Between a jet drone's body and its removable right wing sits a fairing that also holds a main landing leg. Coordinates in mm: x aft from the nose, y right from the centreline, z up.

- Body face at y 168, where the chord is about 590. Two seats there, at x 1015 and 1315, z -12, are 26.3 high and 1.2 longer along the chord. They set the incidence; the joint is bonded.
- Wing face at y 280: chord from x 1008 to 1436, about 42 thick.
- A wing joiner's sleeve, 26.6 in diameter, passes through at x 1150, z -12, and is bonded in.
- The wing's 10 mm pin enters 32 deep at x 1280, z -12. An M4 screw from below locks it 18 inboard of the face. The pin must set only incidence.
- An electrical socket, 20 × 12 and 14 deep, sits at x 1192.
- The leg's block has a flange 48 in diameter and 4 thick, its underside centred at x 1244, y 215, z -36, about 3 below the skin. Its 18 mm spigot reaches 34 up from there. Four M4 screws lie on a 38 circle.
- Landing load: 620 N up.
- Leads pass from body to wing and to the leg. The body's face has holes 34, 36, 40 and 22 in diameter at x 1060, 1105, 1188 and 1355, z -12.
- 30 a year.

One sintered PA12 piece can blend the two outlines and hold every fitting in line, with no mould to pay for at 30 a year. The skin is 2 mm, closed by a 1.5 mm rib at the body and a 3 mm rib at the wing.

The leg pushes up, so its flange bears against a plate about 6 mm thick. The recess there is at most 3 mm deep, at the front, and runs out towards the rear, so the flange stands proud of the skin. The screws, in metal inserts, see little of that push. Around the block's spigot a 26 mm boss runs up to the top skin. A 4 mm web ties it to two 3 mm ribs, at the joiner and at the wing pin.

Two 26 mm hollow spigots set the incidence in the body's seats. The joiner's bore is 27 mm, which leaves room for glue, so the sleeve can be bonded in line with the joiner inside it. The pin's hole is a slot 1.2 mm longer along the chord, so pin and joiner don't fight. Large holes in the inner rib pass the leads.

CAD program (build123d, mm):

```python
"""Right wing root."""

import math
from bisect import bisect
from functools import cache
from build123d import *

sin = lambda degrees: math.sin(math.radians(degrees))
cos = lambda degrees: math.cos(math.radians(degrees))
BLEND = [  # wing root: y, leading edge, trailing edge, height above and below the chord, how late the crest comes
    (50, 720, 1690, 62, 42, 1.7), (85, 765, 1640, 63, 38, 1.7), (105, 828, 1612, 61, 35, 1.6), (122, 866, 1590, 54, 33, 1.5),
    (140, 895, 1562, 41, 31, 1.4), (165, 926, 1526, 31, 28, 1.25), (200, 957, 1484, 26, 25, 1.1),
    (240, 985, 1452, 23, 23, 1.03), (280, 1008, 1436, 21, 21, 1)]
WALL = 2
GLUE = 0.15
END = 2040
STUB, RIB = 168, 1.5  # where the wing roots are bonded to the body, and the rib on either side of that joint
RIB_HOLES, ROOT_SPIGOTS, SPIGOT_D = [(1060, 34), (1105, 36), (1188, 40), (1355, 22)], (1015, 1315), 26  # x and diameter; spigots that set the incidence
LAP = 12
FLANGE = 3
LEAD_IN = 0.8
INSERT = (4, 5, 8)
WING_Z = -12
WING = ((280, 1008, 1436, 21, 0), (880, 1335, 1490, 7.6, 0))  # span station, leading and trailing edge, half thickness, rise
ROOT = WING[0][0]
EDGE = 0.5
JOINER_X = 1150
JOINER_HALF = 440
SLEEVE_D = 26.6
SLEEVE_GLUE = 0.4
END_PLAY = 2.5
WING_PIN_X, WING_PIN_D, WING_PIN_IN, WING_PIN_OUT, WING_LOCK, PIN_SLOT = 1280, 10, 32, 48, 18, 1.2  # the pin lies in a slot, and sets only the incidence
WING_PLUG_X = 1192
PLUG = (20, 14, 12)
SLIDE = 0.25
WING_PLANE = Pos(0, 0, WING_Z)
PITCH = 3.5
NOSE_LEG, MAIN_X, TRACK = (758, 0, -66), 1244, 430
AXLE = (6, -99)
MAIN_PIVOT = (-80, -72)
MAIN_ARM = 102
MAIN_SAG = 15
BLOCK_D = 18
BLOCK_FLANGE = 48
BLOCK_T = 4
BLOCK_PCD = 38
MAIN_BLOCK = 34
BRAKE_WAY = (-34, -25)  # where the brake's lead leaves the wing root, from the leg
MAIN_AXLE = (MAIN_PIVOT[0] + MAIN_ARM * cos(MAIN_SAG), MAIN_PIVOT[1] - MAIN_ARM * sin(MAIN_SAG))
MAIN_Z = NOSE_LEG[2] + AXLE[1] - MAIN_AXLE[1] + (MAIN_X + MAIN_AXLE[0] - NOSE_LEG[0] - AXLE[0]) * sin(PITCH) / cos(PITCH)


def steps(a, b, count):
    return [a + (b - a) * k / count for k in range(count + 1)]


def along(rows, x):
    """The row at x, on curves that pass through the rows and never overshoot them."""
    k = min(max(bisect([r[0] for r in rows], x) - 1, 0), len(rows) - 2)
    rate = lambda j, i: (rows[j + 1][i] - rows[j][i]) / (rows[j + 1][0] - rows[j][0])

    def slope(j, i):
        p, q = rate(max(j - 1, 0), i), rate(min(j, len(rows) - 2), i)
        return 2 * p * q / (p + q) if p * q > 0 else 0

    h = rows[k + 1][0] - rows[k][0]
    t = (x - rows[k][0]) / h
    return (x, *((1 + 2 * t) * (1 - t) ** 2 * rows[k][i] + t * (1 - t) ** 2 * h * slope(k, i)
                 + t * t * (3 - 2 * t) * rows[k + 1][i] + t * t * (t - 1) * h * slope(k + 1, i) for i in range(1, len(rows[0]))))


def block(x0, x1, y0=-1100, y1=1100, z0=-400, z1=400):
    return Solid.make_box(x1 - x0, y1 - y0, z1 - z0, Plane((x0, y0, z0)))


def rod(a, b, d):
    return Solid.make_cylinder(d / 2, (Vector(b) - Vector(a)).length, Plane(a, z_dir=Vector(b) - Vector(a)))


def post(x, y, z0, z1, d):
    return rod((x, y, z0), (x, y, z1), d)


def cut(*shapes):
    """Takes the shapes out of the part that is being built."""
    if shapes:
        add(shapes, mode=Mode.SUBTRACT)


def fullness(f):
    """A NACA four-digit section's thickness at the chord fraction f; 1 at its crest."""
    return 2.969 * math.sqrt(f) - 1.26 * f - 3.516 * f ** 2 + 2.843 * f ** 3 - 1.036 * f ** 4


def foil(y, front, back, up, down, late=1, rise=0, wall=0, start=0, to=1.0):
    """A section of wing or tail; with a wall, the room inside it between the chord fractions 'start' and 'to'."""
    spots = [start + (to - start) * t * t for t in steps(0, 1, 8)]
    upper, lower = ([Vector(front + f * (back - front), y, rise + way * (high * fullness(f ** late) + EDGE * f - wall)) for f in spots[1:]]
                    for high, way in ((up, 1), (down, -1)))
    points = [*upper[::-1], Vector(front + start * (back - front), y, rise), *lower]
    return Wire([Edge.make_spline(points, parameters=list(range(len(points)))), Edge.make_line(points[-1], points[0])])


def blend(end=ROOT, **room):
    return WING_PLANE * Solid.make_loft([foil(*along(BLEND, y), **room) for y in steps(BLEND[0][0], end, 14)])


def on_circle(d, count=4, first=45):
    return [(d / 2 * cos(first + 360 * k / count), d / 2 * sin(first + 360 * k / count)) for k in range(count)]


MAIN_GEAR = Pos(MAIN_X, TRACK / 2, MAIN_Z)
WING_PLUG = Pos(WING_PLUG_X, ROOT)
WING_PIN = Pos(WING_PIN_X, ROOT)
WING_LOCK_Z = -13


def plug_room(grow, reach):
    return block(-PLUG[0] / 2 - grow, PLUG[0] / 2 + grow, -reach, reach, -PLUG[2] / 2 - grow, PLUG[2] / 2 + grow)


def slot_bore(d, slot, y0, y1):
    """Along Y, and longer by 'slot' along X."""
    with BuildSketch() as section:
        SlotOverall(d + slot, d)
    return Solid.extrude(Plane.XZ.offset(-y0) * section.face(), (0, y1 - y0, 0))


def mouth(at, way, d):
    """The lead-in of a bore that begins there and runs that way."""
    return Solid.make_cone(d / 2 + LEAD_IN + 0.5, d / 2 - 0.1, LEAD_IN + 0.6, Plane(Vector(at) - Vector(way) * 0.5, z_dir=way))


def wing_fittings():
    """Sleeves and bores that cross the wing's root, in the wing's plane."""
    pin = lambda d, more: WING_PIN * rod((0, -WING_PIN_IN - more, 0), (0, WING_PIN_OUT + more, 0), d)
    return ([pin(WING_PIN_D + 6, 3), WING_PLUG * plug_room(2, PLUG[1] - 2)], [pin(WING_PIN_D + SLIDE, 0.5), WING_PLUG * plug_room(GLUE, PLUG[1] + 1)])


def joiner_room(wall):
    end = JOINER_HALF + END_PLAY + wall
    return rod((JOINER_X, -end, 0), (JOINER_X, end, 0), SLEEVE_D + SLEEVE_GLUE + 2 * wall)


@cache
def root_room():
    return blend(ROOT - FLANGE, wall=WALL, start=0.02, to=0.94)


def rib_holes(x0=0, x1=END):
    return [rod((x, STUB - RIB - 1, WING_Z), (x, STUB + RIB + 1, WING_Z), d) for x, d in RIB_HOLES if x0 < x < x1]


@cache
def make_right_wing_root():
    """Bridges the joint between two lengths of the body, and carries a main leg and the wing's fittings."""
    sleeves, (_, plug) = wing_fittings()
    pin, (_, insert_d, insert_l) = WING_PLANE * WING_PIN, INSERT
    lock = pin * Pos(0, -WING_LOCK)
    with BuildPart() as room:
        add(root_room())
        cut(block(0, END, 0, STUB + RIB), WING_PLANE * joiner_room(WALL), *(block(x - 1.5, x + 1.5) for x in (JOINER_X, WING_PIN_X)))
        cut(*(WING_PLANE * sleeve for sleeve in sleeves), lock * post(0, 0, -40, 40, 14))
        cut(MAIN_GEAR * post(0, 0, -5, 10, BLOCK_FLANGE + 5), MAIN_GEAR * post(0, 0, 0, 70, BLOCK_D + 8), *(MAIN_GEAR * post(x, y, 0, 18, 11) for x, y in on_circle(BLOCK_PCD)))
        cut(MAIN_GEAR * block(JOINER_X - MAIN_X, WING_PIN_X - MAIN_X, -2, 2, -5, 70))
    with BuildPart() as piece:
        add(blend())
        cut(block(0, END, 0, STUB))
        add(MAIN_GEAR * post(0, 0, BLOCK_T, 9, BLOCK_FLANGE + 4))
        for x in ROOT_SPIGOTS:
            spigot = rod((x, STUB - LAP + 2, WING_Z), (x, STUB + 1, WING_Z), SPIGOT_D)
            add(spigot.chamfer(LEAD_IN, None, spigot.edges().sort_by(Axis.Y)[:1]))
        cut(room.part, WING_PLANE * joiner_room(0), WING_PLANE * plug, *rib_holes())
        cut(*(rod((x, STUB - LAP, WING_Z), (x, STUB + RIB + 1, WING_Z), SPIGOT_D - 2 * WALL - 1) for x in ROOT_SPIGOTS))
        cut(pin * slot_bore(WING_PIN_D + SLIDE, PIN_SLOT, -WING_PIN_IN - 0.5, 1), pin * mouth((0, 0, 0), (0, -1, 0), WING_PIN_D + SLIDE))
        cut(lock * post(0, 0, -40, 9, 5.5), lock * post(0, 0, -40, WING_LOCK_Z, 9.5))
        cut(MAIN_GEAR * post(0, 0, -10, BLOCK_T, BLOCK_FLANGE + 0.5), MAIN_GEAR * post(0, 0, 0, MAIN_BLOCK + 1, BLOCK_D + SLIDE), MAIN_GEAR * mouth((0, 0, BLOCK_T), (0, 0, 1), BLOCK_D + SLIDE),
            *(MAIN_GEAR * post(x, y, 0, BLOCK_T + insert_l + 2, insert_d) for x, y in on_circle(BLOCK_PCD)))
        cut(MAIN_GEAR * post(*BRAKE_WAY, -10, 12, 5), WING_PLANE * Pos(WING_PLUG_X - 9, TRACK / 2) * rod((0, -3, 0), (0, 3, 0), 22))  # ways for cables and powder
    return piece.part


result = make_right_wing_root()
```
